A dispensing machine stands on a steel frame of 50 mm square tubes, and in three places this part joins its two pedestals, between two parallel frame tubes whose facing sides are 870 mm apart. In one place two 30 mm square steel lugs, 30 mm either side of its mid-length, bring down part of the table and its load, 700 N in all; in the other two it borders flat 1.2 mm sheet panels that have to lie just inside its outer face. The machine works indoors, and 360 of these parts are needed a year.

Carrying 700 N near the middle of an 870 mm span is light work for a tube, so the neighbours settle the size. I take the same 50 x 50 x 2 mm S235 tube as the rest of the frame, which brings all faces flush. Its second moment is (50⁴ - 46⁴) / 12 = 1.48 x 10⁵ mm⁴. With hinged ends the stress is 700 x 870 / 4 / 5,900 = 26 MPa and the sag 0.3 mm; welded ends do better.

The 2.5 mm corner radius sets where the flat of the side begins, and a panel welded there lies 2.5 mm inside the face. Both ends are sawn square to 870 mm, because they butt against flat tube sides. There are no holes, so one part serves all three places. It is welded in and powder coated with the frame.

The model, in OpenSCAD:

```openscad
// Cross tube.

$fn = 96;

WIDTH = 1750;
TUBE = 50;
TUBE_WALL = 2;
TUBE_R = 2.5;
PEDESTAL = 440;
HALF = WIDTH / 2;
KNEE_HALF = HALF - PEDESTAL;

module rounded(w, h, radius) {
    offset(r = radius)
        square([w - 2 * radius, h - 2 * radius], center = true);
}

// Frame tube along x.
module tube(length) {
    rotate([90, 0, 90])
        linear_extrude(height = length, center = true)
            difference() {
                rounded(TUBE, TUBE, TUBE_R);
                rounded(TUBE - 2 * TUBE_WALL, TUBE - 2 * TUBE_WALL, TUBE_R - TUBE_WALL);
            }
}

tube(2 * KNEE_HALF);
```
